A 780 g drone battery, 152 x 48 mm underneath, is strapped onto a flat aluminium deck and must not slide or chafe. The deck has four openings, up to 30 mm square, along its centreline, and strap slots whose inner edges are 23 mm either side of it. The row of openings is 136 mm long from end to end and stops 8 mm short of each end of the pack. Screw heads 1.65 mm high stand just outside the pack's outline. In hard climbs the pack presses down with 62 N, and it is changed after every flight, outdoors. Whatever goes between pack and deck stays on the deck; 15,000 are wanted a year.

Rubber gives the grip that bare aluminium lacks, and EPDM stands up to weather and sunlight. A flat sheet is enough, cut with a steel-rule die and stuck to the deck.

It is 2 mm thick, which lifts the pack above the 1.65 mm screw heads, so a pack set down slightly askew does not rest on them. At 42 mm wide it stops 2 mm short of the strap slots on each side. At 144 mm long it supports nearly the whole pack but stays under it, so no edge sticks out to be peeled up. The corners have a 5 mm radius for the same purpose.

The pad lies across the deck's openings. About 2,960 mm² still rests on metal, so 62 N gives roughly 0.021 N/mm², very little for solid rubber.

The openings also set the length. A 136 mm pad would be only as long as their row, so in the middle of at least one end its edge would have no metal to stick to and could be peeled up. 144 mm gives each end about 4 mm of metal beyond the openings and still keeps it under the pack.

CAD program (build123d, mm):

```python
"""Battery pad."""

from build123d import *

BATTERY_PAD_L, BATTERY_PAD_W, BATTERY_PAD_T = 144, 42, 2  # both ends stick to metal beyond the deck's openings

with BuildPart() as pad:
    with BuildSketch():
        RectangleRounded(BATTERY_PAD_L, BATTERY_PAD_W, 5)
    extrude(amount=BATTERY_PAD_T)

result = pad.part
```
